The deck closes a testing machine's base and carries column, cabinet and motor. Datum: middle of the base, x right, y rear, in mm.

- The base's top spans x ±275 and y -180 to 200; an angle frame holds the deck from below.
- Column: screw axis at (-176, 30). From there, M10 screws from above at (±43, -31.5) and (±30, 42), and 6 mm dowels at (±55, -12). Its foot ends at y 67; a bearing flange of 78 diameter hangs through.
- Cabinet: M8 at x 9 and 219, y -22 and 103; an M5 earth screw at (44, 58); cable glands at (-16, 140) and (164, 88), with nuts 26 across flats below the cabinet.
- Motor bracket, from below: M8 at x 8.8 and 78.8, y -60 and 120.
- The test force closes within the column. Worst load: 115 N pushing it rearward, 1,465 up.
- 200 a year.

Everything on the deck must be placed from one surface, so I make it a single 10 mm plate of S235, 550 x 380 mm, cut by laser. Threads and dowel holes are then made in one jig.

The test force does not pass through the plate. Its worst load is the push on the column, 115 x 1.465 = 168 N m. The column foot's rear edge is 98.5 mm behind the front screws, so each of these sees 168,000/98.5/2 = 0.85 kN. Ten millimetres give the M10 screws one diameter of thread, which is ample.

Column, cabinet and motor bracket screw into the plate itself, so they need no nuts inside the base. The dowel holes are 0.02 mm under size and grip their pins.

The 82 mm opening leaves 2 mm around the bearing flange. The two cable holes are 32 mm, because the gland nuts measure 30 mm across corners and sit inside them.

The part in CadQuery (millimetres):

```python
"""Deck."""

import math
import cadquery as cq

SIDES = (-1, 1)
DOWEL_D = 6
DOWEL_FIT = 0.02
BASE_W = 550
BASE_D = 400
BEVEL_D = 20
DECK_T = 10
COLUMN_X, COLUMN_Y = -176, -30
SCREW_Y = 60
COLUMN_BOLTS = [(s * x, y) for x, y in ((43, 28.5), (30, 102)) for s in SIDES]
COLUMN_DOWELS = [(s * 55, 48) for s in SIDES]
HOUSING_FLANGE_D = 78
BELT_PITCH = 5
BELT_LENGTH = 700
MOTOR_TEETH = 20
SCREW_TEETH = 80
PITCH_LINE = 0.57
MOTOR_PULLEY_R, SCREW_PULLEY_R = (z * BELT_PITCH / 2 / math.pi - PITCH_LINE for z in (MOTOR_TEETH, SCREW_TEETH))
BELT_SPANS = BELT_LENGTH - (MOTOR_TEETH + SCREW_TEETH) * BELT_PITCH / 2
BELT_CENTRES = (BELT_SPANS + math.sqrt(BELT_SPANS**2 - 8 * (SCREW_PULLEY_R - MOTOR_PULLEY_R) ** 2)) / 4
AXIS_Y = COLUMN_Y + SCREW_Y
MOTOR_X = COLUMN_X + BELT_CENTRES
BRACKET_BOLTS = [(s * 35, e * 90) for s in SIDES for e in SIDES]
CABINET_X, CABINET_Y = 114, -82
CABINET_BOLTS = [(s * 105, y) for s in SIDES for y in (60, 185)]
CABLE_WAYS, CABLE_WAY_D = [(-130, 222), (50, 170)], 32  # down into the base, for signals and for the motor
FRAME_EARTH_AT = (-70, 140)  # a screw through the floor earths deck, base and column


def around(middle, places):
    return [(middle[0] + u, middle[1] + v) for u, v in places]


def holes(places, d):
    return cq.Workplane("XY").pushPoints(places).circle(d / 2).extrude(DECK_T)


def deck_threads():
    """The places of the deck's threads, by size."""
    return {10: around((COLUMN_X, COLUMN_Y), COLUMN_BOLTS),
            8: around((CABINET_X, CABINET_Y), CABINET_BOLTS) + around((MOTOR_X, AXIS_Y), BRACKET_BOLTS),
            5: around((CABINET_X, CABINET_Y), [FRAME_EARTH_AT])}


deck = (
    cq.Workplane("XY")
    .center(0, BEVEL_D / 2)
    .rect(BASE_W, BASE_D - BEVEL_D)
    .extrude(DECK_T)
    .edges("|Z")
    .fillet(2)
    .cut(holes([(COLUMN_X, AXIS_Y)], HOUSING_FLANGE_D + 4))
    .cut(holes(around((CABINET_X, CABINET_Y), CABLE_WAYS), CABLE_WAY_D))
)
for d, places in deck_threads().items():
    deck = deck.cut(holes(places, d))

result = deck.cut(holes(around((COLUMN_X, COLUMN_Y), COLUMN_DOWELS), DOWEL_D - DOWEL_FIT))
```
